In a sealed thruster pod, this part holds the motor and the shaft's thrust bearing in line. Datum: the pod tube's end face, aft positive, mm.

- Tube end: 48 outside, 41 bore, with two opposite slots 8.1 wide and 3.2 deep.
- A screwed-on tail cone clamps the part against that face with a shoulder at 3. Inside, the cone is 43.5 across to 50, but for two chambers, 49 across from 6 to 20 and 46.5 from 26 to 38; then it narrows to 39 at 66.
- Motor: 39.9 across, face at 22, body reaching forward into the tube; pilot 14 × 2; four M3 holes, 6 deep, on a 16 radius. Peak torque 0.6 N m.
- Coupling: 12 across from 26 to 49, then 6.2 across to 53, where it meets the bearing's inner ring; a set screw at 43.5 is tightened once the shaft is in.
- Bearing 4 × 13 × 5, from 53 to 58, carries 84 N. A cap, 24 outside with an M20 × 1 thread, holds its outer ring.
- Dry air. Yearly need: 600.

Motor, coupling and bearing share one axis, so the mount is turned from 6061-T6 bar: a cup for the motor and a neck for the bearing.

A flange 46 across and 3 thick lies between tube and cone. Two milled dogs, 8 wide, drop into the tube's slots. They take the motor's torque, 600 / (2 × 21.6) = 14 N each, and stop the mount from turning while the cone is screwed on. The cup is 43.45 outside, so the cone's 43.5 bore centres it.

The motor sits against a 3 mm web. An M3 × 8 screw then reaches 5 mm into its 6 mm hole. The 14 bore takes the pilot and clears the coupling by 1 mm all round. A 4 mm hole through the neck at 43.5 admits the key for the set screw.

The neck is 20 across, threaded at its end. It stops at 57.9, which leaves the bearing 0.1 proud, so the cap presses on the outer ring and not on the neck.

CAD program (build123d, mm):

```python
"""Motor mount. Z = 0 is the tube's end face and Z runs aft; AFT is only the name of the X axis, which here lies across the shaft."""

import math
from build123d import *

LEAD_IN = 0.5
POD_D = 57
TUBE_X = 65
TUBE_L = 118
CONE_BORE = 43.5
MOTOR_D = 40
MOTOR_PILOT = 14
MOTOR_SCREW_R = 16
MOUNT_X, MOUNT_CUP, MOUNT_WEB, MOUNT_THREAD = TUBE_X + TUBE_L, 22, 3, (20, 1)
MOTOR_X = MOUNT_X + MOUNT_CUP
COUPLING_GAP = 4
COUPLING_L = 27
SET_SCREWS = (5.5, 17.5)
SHAFT_BEARING = (4, 13, 5)  # 624
BEARING_X = MOTOR_X + COUPLING_GAP + COUPLING_L
MOUNT_DOGS = (8, 3)
ON_BASE = (Align.CENTER, Align.CENTER, Align.MIN)
AFT = (1, 0, 0)
SIDES = (-1, 1)  # both ways along Y


def boss(d, z0, z1, at=((0, 0),), mode=Mode.ADD):
    with Locations(*[(x, y, min(z0, z1)) for x, y in at]):
        Cylinder(d / 2, abs(z1 - z0), align=ON_BASE, mode=mode)


def bore(d, z0, z1, at=((0, 0),)):
    boss(d, z0, z1, at, Mode.SUBTRACT)


def block(xs, ys, zs, mode=Mode.ADD):
    with Locations((min(xs), min(ys), min(zs))):
        Box(*(abs(b - a) for a, b in (xs, ys, zs)), align=Align.MIN, mode=mode)


def notch(xs, ys, zs):
    block(xs, ys, zs, Mode.SUBTRACT)


def peg(d, start, way, length, mode=Mode.ADD):
    with Locations(Plane(start, z_dir=way)):
        Cylinder(d / 2, length, align=ON_BASE, mode=mode)


def drill(d, start, way, depth):
    peg(d, start, way, depth, Mode.SUBTRACT)


def rims(part, *circles):
    """The circular edges about Z that have these diameters and heights."""
    return [e for e in part.edges().filter_by(GeomType.CIRCLE) if any(abs(2 * e.radius - d) < 1e-3 and (e.arc_center - Vector(0, 0, z)).length < 1e-3 for d, z in circles)]


def polar(radius, count, start=0):
    return [(radius * math.cos(a), radius * math.sin(a)) for a in (math.radians(start + 360 * k / count) for k in range(count))]


MOUNT_FLANGE = (46, 3)
MOTOR_SCREWS = polar(MOTOR_SCREW_R, 4, 45)
MOUNT_L = BEARING_X - MOUNT_X + SHAFT_BEARING[2] - 0.1  # the retainer bears on the outer ring
KEY_HOLE_AT = COUPLING_GAP + SET_SCREWS[1]

seat = BEARING_X - MOUNT_X
with BuildPart() as mount:
    boss(MOUNT_FLANGE[0], -MOUNT_DOGS[1], MOUNT_FLANGE[1])
    boss(CONE_BORE - 0.05, 0, MOUNT_CUP + MOUNT_WEB)
    boss(MOUNT_THREAD[0], 0, MOUNT_L)
    bore(MOTOR_D + 0.5, -MOUNT_DOGS[1], MOUNT_CUP)
    bore(MOTOR_PILOT, MOUNT_CUP, seat - 3)
    bore(SHAFT_BEARING[1] - 2, 0, seat)
    bore(SHAFT_BEARING[1], seat, MOUNT_L)
    chamfer(rims(mount, (MOUNT_THREAD[0], MOUNT_L), (CONE_BORE - 0.05, MOUNT_CUP + MOUNT_WEB), (SHAFT_BEARING[1], MOUNT_L)), LEAD_IN)
    bore(3.4, MOUNT_CUP, MOUNT_CUP + MOUNT_WEB, MOTOR_SCREWS)
    drill(4, (0, 0, MOUNT_CUP + KEY_HOLE_AT), AFT, 20)  # for the coupling's key
    for s in SIDES:  # two dogs hold it in the side tube while the cone is screwed on, and against the motor's torque
        notch((-POD_D, POD_D), (s * MOUNT_DOGS[0] / 2, s * POD_D), (-MOUNT_DOGS[1], 0))

result = mount.part
```
